Two ball bearings, 15 × 28 × 7 mm, carry a short gear shaft in a robot's wrist, and this ring keeps their inner rings apart. Their facing sides are 35 mm apart. The shaft is 15.01 mm in diameter with a 0.5 mm chamfer on its leading end, and is pressed through bearing, ring and bearing in one stroke, when the ring lies loose and out of sight between them. The housing bore around it is 24 mm and ends in two shoulders, also 35 mm apart, against which the outer rings sit. The inner rings measure about 19 mm over their own shoulders. At two of the three places in the wrist, an M5 screw at the shaft's end clamps the stack with up to 11 kN. The ring turns with the shaft at about 2,500 rpm in grease, while the housing may stand still. There are three in each robot, so 4,500 a year.

Length is the one size that matters for the bearings: 35 mm, with square ends. If the ring is shorter than the distance between the housing's shoulders by more than the bearings' play, a few hundredths of a millimetre, the screw pulls the inner rings together and its 11 kN goes through the balls, which are rated for about 2.2 kN at rest. So I hold the ring to 35 +0.02/0 mm, and ask the designers of its housings for 35 0/−0.02 mm between the shoulders. The ring is then never the shorter, and at most 0.04 mm the longer, about what the play of the two bearings takes up. Those ends are 19 mm across so that they touch only the inner rings and not the seals.

A plain 19 mm tube would drop 2.5 mm in the housing bore and block the shaft on its way in. So the middle is thickened to 23.6 mm. It can then sink by only 0.2 mm, and the shaft's chamfer picks up the 15.1 mm bore. Once the shaft is in, the ring is carried by it, and the thick part runs free of the housing.

I turn it from C45 bar. Inside the edge chamfers each end has about 62 mm² of face, so 11 kN gives 180 MPa, which C45 bears without hardening. It is blackened against rust in storage.

The model, in CadQuery:

```python
"""Bearing spacer."""

import cadquery as cq

EDGE = 0.5  # chamfers of turned edges
BEARINGS = {"6902": (15, 28, 7)}  # ISO 15
JOURNALS = (25, 67)  # where the gear shaft's two bearings begin, from the tip of its bevel gear's pitch cone
SPACER_L = JOURNALS[1] - JOURNALS[0] - BEARINGS["6902"][2]  # limits +0.02/0; between the housing's shoulders 0/-0.02, so that the ring is never the shorter

collar = (
    cq.Workplane("XY", origin=(0, 0, 3))
    .circle(23.6 / 2)
    .extrude(SPACER_L - 6)
    .faces("<Z or >Z")
    .edges()
    .chamfer(0.3)
)

result = (
    cq.Workplane("XY")
    .circle(19 / 2)
    .extrude(SPACER_L)
    .faces("<Z or >Z")
    .edges()
    .chamfer(0.3)
    .union(collar)
    .faces(">Z")
    .workplane(origin=(0, 0, SPACER_L))
    .hole(15.1)
    .edges(cq.selectors.RadiusNthSelector(0))
    .chamfer(EDGE)
)
```
